Please design the belly cover of a small drone, which is also the sole it lands on. We need 40 a year.

Datum: x from the centreline, y aft, z up from the ground. The opening runs from y −168 to 47.5. The cover bears upward on two ledges outside x ±24.5, whose seat passes through (y, z) −163, 23; −140, 17; −100, 13; −20, 12.5; 20, 16.5; 47.5, 24.

Outside, it continues the body's superellipse sections, exponent 2.2. Half width, bottom and top are 32.3, 10, 73.5 at y −168; 36.3, 0, 78 at −60; 29, 11, 68.5 at 50.

The nose's 1.2 mm rim can hold the front edge from inside. At y 42.5 an M3 thread faces down at z 13, for a 12 mm thumb screw. Cooling air enters through 68 mm² and leaves here. Hard landings press with 63 N. Expect strong sun.

The landing load should reach the ledges, not the screw. So the 2 mm skin follows the body and its two long edges lie flat on the seats.

ASA stands the sun. The cover is printed on end, so the curved skin rises without support.

Three pairs of keys rise 1.2 to 2.3 mm between the ledges, with 0.2 mm clearance each side, and stop it shifting sideways. A 10 mm wide tongue reaches 3 mm over the nose's rim, so one screw at the rear is enough. There the material is 5 mm thick between the screw's head and the thread's face, and a 13 mm spot face gives the head a flat seat. The ends have 0.3 mm gaps.

Three slots of 22 × 4 mm give about 250 mm² for the air, over three times the inlet.

The model, in CadQuery:

```python
"""Hatch. The sole that the aircraft stands on: it bears on the pod's ledges along both its edges."""

import math
import cadquery as cq

LEFT, RIGHT = 1, -1
SIDES = (LEFT, RIGHT)
M3_CLEAR = 3.4
POD = [(-193, 24.5, 20.5, 65.5), (-183, 29, 15, 70.5), (-168, 32.3, 10, 73.5), (-146, 34.3, 5.5, 75), (-120, 35.3, 2.5, 76.3), (-92, 36, 0.5, 77.3), (-60, 36.3, 0, 78),
       (-30, 36, 0, 77.8), (0, 35, 1, 76.5), (25, 33, 4, 73.5), (50, 29, 11, 68.5), (70, 24, 20, 65), (90, 17.5, 30, 62.5), (112, 11.5, 39, 61)]  # y, half width, keel, roof
POD_FULL = 2.2
NOSE_SEAM = -168
HATCH_LINE = [(NOSE_SEAM, 23), (-163, 23), (-140, 17), (-100, 13), (-20, 12.5), (20, 16.5), (47.5, 24)]  # y, z of the seat that the belly hatch shuts against
HATCH_Y = (HATCH_LINE[0][0], HATCH_LINE[-1][0])
HATCH_HALF = 24.5
HATCH_T = 2
HATCH_GAP = 0.3
HATCH_KEYS, LATCH_Y, LATCH_Z, LATCH_SEAT = (-120, -60, 0), 42.5, 13, 8


def plate(points, half, x=0):
    """A plate with a y, z outline, half its thickness to each side of x."""
    return cq.Workplane("YZ", origin=(x, 0, 0)).polyline(points).close().extrude(half, both=True)


def row_at(rows, y):
    """The row at y, on curves through the rows that never overshoot them."""
    rates = [[(v - u) / (b[0] - a[0]) for u, v in zip(a, b)] for a, b in zip(rows, rows[1:])]
    slopes = [rates[0], *([2 * p * q / (p + q) if p * q > 0 else 0 for p, q in zip(a, b)] for a, b in zip(rates, rates[1:])), rates[-1]]
    k = min(max(sum(r[0] <= y for r in rows) - 1, 0), len(rows) - 2)
    h = rows[k + 1][0] - rows[k][0]
    t = (y - rows[k][0]) / h
    return [(1 + 2 * t) * (1 - t) ** 2 * a + t * (1 - t) ** 2 * h * p + t * t * (3 - 2 * t) * b + t * t * (t - 1) * h * q
            for a, b, p, q in zip(rows[k], rows[k + 1], slopes[k], slopes[k + 1])]


def oval(y, wall=0):
    """The pod's section at y, a wall inside its skin."""
    here, on = row_at(POD, y), row_at(POD, y + 0.1)
    half, low, high = (v + way * wall * math.hypot(1, (w - v) / 0.1) for v, w, way in zip(here[1:], on[1:], (-1, 1, -1)))
    points = []
    for k in range(20):
        c, s = math.sin(k * math.pi / 10), -math.cos(k * math.pi / 10)
        r = (abs(c) ** POD_FULL + abs(s) ** POD_FULL) ** (-1 / POD_FULL)
        points.append(cq.Vector(half * r * c, y, (low + high) / 2 + (high - low) / 2 * r * s))
    return cq.Wire.assembleEdges([cq.Edge.makeSpline(points, periodic=True, parameters=list(range(21)))])


def pod(start, end, wall=0, step=14):
    """The pod's body from start to end, a wall inside its skin."""
    count = max(round((end - start) / step), 4)
    return cq.Workplane(obj=cq.Solid.makeLoft([oval(start + (end - start) * k / count, wall) for k in range(count + 1)]))


def under_seat(half, gap=0):
    """What lies under the hatch's seat."""
    line = [(min(max(y, HATCH_Y[0] + gap), HATCH_Y[1] - gap), z) for y, z in HATCH_LINE]
    return plate([(line[0][0], -1), *line, (line[-1][0], -1)], half)


front, back = HATCH_Y
keel = row_at(POD, front)[2]
room = pod(front - 1, back + 1, HATCH_T).cut(
    plate([(LATCH_Y - 9, 0), (LATCH_Y - 9, LATCH_SEAT), (LATCH_Y - 4, LATCH_Z), (back + 2, LATCH_Z), (back + 2, 0)], 7.5)
)
latch_block = cq.Workplane("XY", origin=(0, LATCH_Y - 4, LATCH_SEAT)).box(
    9, back - LATCH_Y + 4, LATCH_Z - 1 - LATCH_SEAT, centered=(True, False, False)
)
hatch = pod(front, back).union(latch_block).cut(room).intersect(under_seat(40, gap=HATCH_GAP))
tongue = plate([(front + 10, keel - 1), (front + 1, keel + 1), (front + HATCH_GAP, keel + 1.7), (front - 3, keel + 2.7), (front - 3, keel + 4.1), (front + 2, keel + 3.7)], 5)
hatch = hatch.union(tongue)
for y in HATCH_KEYS:  # pilot it between the ledges
    z = row_at(HATCH_LINE, y)[1]
    for side in SIDES:
        hatch = hatch.union(plate([(y - 5, z - 2.4), (y - 5, z + 2.4), (y + 2, z + 2.4), (y + 8, z - 2.4)], 0.8, side * (HATCH_HALF - 1)))

latch = cq.Workplane("XY", origin=(0, LATCH_Y, 0))
hatch = hatch.cut(latch.circle(M3_CLEAR / 2).extrude(LATCH_Z + 1))
hatch = hatch.cut(latch.circle(13 / 2).extrude(LATCH_SEAT))

# the cooling air leaves here
vents = cq.Workplane("XY", origin=(0, 15, 0)).rarray(8, 1, 3, 1).slot2D(22, 4, 90).extrude(15)
hatch = hatch.cut(vents)

result = hatch
```
